- It closes the rear of a sliding tube, guides that end inside a larger tube, and backs two friction shoes.
- Datum: the sliding tube's rear end face.
- Sliding tube: 8 mm outside, 7.2 mm bore, brass. After fitting, two dents are pushed 0.45 mm into the bore, 3 mm ahead of the datum.
- Two shoe hooks also come through the wall, 2.4 to 2.6 mm ahead of the datum, reaching to 3.32 mm from the axis.
- Larger tube: greased stainless, 9.2 mm bore. Its closed end has a 7 mm opening and a 0.8 mm inside corner radius, and is the inward stop. With the sliding tube fully in, the stop's face is 2 mm behind the datum.
- Loads: 110 N sideways on the larger bore; 25 N forward-stop load from each shoe, at the datum, just outside the sliding tube.
- 200,000 a year.

One solid piece can be bearing, stop and backing at once. Brass runs well on greased stainless, and cold heading from wire makes the step with little waste. The head is then shaved to size, and groove and knurl are rolled.

The head is 9.12 mm across, 0.08 mm under the bore, and 2 mm long. It stands 0.56 mm proud of the sliding tube all round, which gives the shoes their seat. Its rear edge has a 0.8 mm radius to match the corner of the stop.

The spigot is 7.25 mm across, a 0.05 mm press fit, and 6.5 mm long with a 1.5 mm lead-in. A groove 1.85 mm wide and 6.3 mm across, centred 3 mm from the shoulder, does two jobs: the dents bottom in it, and the hooks clear its floor by 0.17 mm.

The model, in FreeCAD:

```python
"""End plug. Shoulder on z = 0, spigot along z. The groove also clears the shoes' hooks."""

import FreeCAD as App
import Part
from FreeCAD import Vector

INNER_D, OUTER_D = 8, 10
WALL = 0.4  # the brass drawn half hard
INNER_BORE, OUTER_BORE = INNER_D - 2 * WALL, OUTER_D - 2 * WALL
PLUG_D, PLUG_HEAD = OUTER_BORE - 0.08, 2  # the end plug's head: rear bearing, and the shoes' backing
HEEL_R = 0.8
SPIGOT_D, SPIGOT_L = INNER_BORE + 0.05, 6.5
LEAD_L, LEAD_DEPTH = 1.5, 0.4
DENT_AT = 3
DENT_DEPTH = 0.45
GROOVE_D, GROOVE_W = INNER_BORE - 2 * DENT_DEPTH, 1.85


def spigot_outline(shoulder, lead=LEAD_L):
    """Shank and lead-in as (radius, z), from a shoulder to the axis, before the groove."""
    r, end = SPIGOT_D / 2, shoulder + SPIGOT_L
    return [(r, shoulder), (r, end - lead), (r - LEAD_DEPTH, end), (0, end)]


outline = [(0, -PLUG_HEAD), (PLUG_D / 2, -PLUG_HEAD), (PLUG_D / 2, 0), *spigot_outline(0)]
points = [Vector(r, 0, z) for r, z in outline]
profile = Part.Face(Part.makePolygon(points + points[:1]))
plug = profile.revolve(Vector(0, 0, 0), Vector(0, 0, 1), 360)
heel = [e for e in plug.Edges if e.BoundBox.ZMax < -PLUG_HEAD / 2]
plug = plug.makeFillet(HEEL_R, heel)

groove_base = Vector(0, 0, DENT_AT - GROOVE_W / 2)
groove = Part.makeCylinder(SPIGOT_D, GROOVE_W, groove_base).cut(
    Part.makeCylinder(GROOVE_D / 2, GROOVE_W, groove_base)
)

result = plug.cut(groove)
Part.show(result)
```
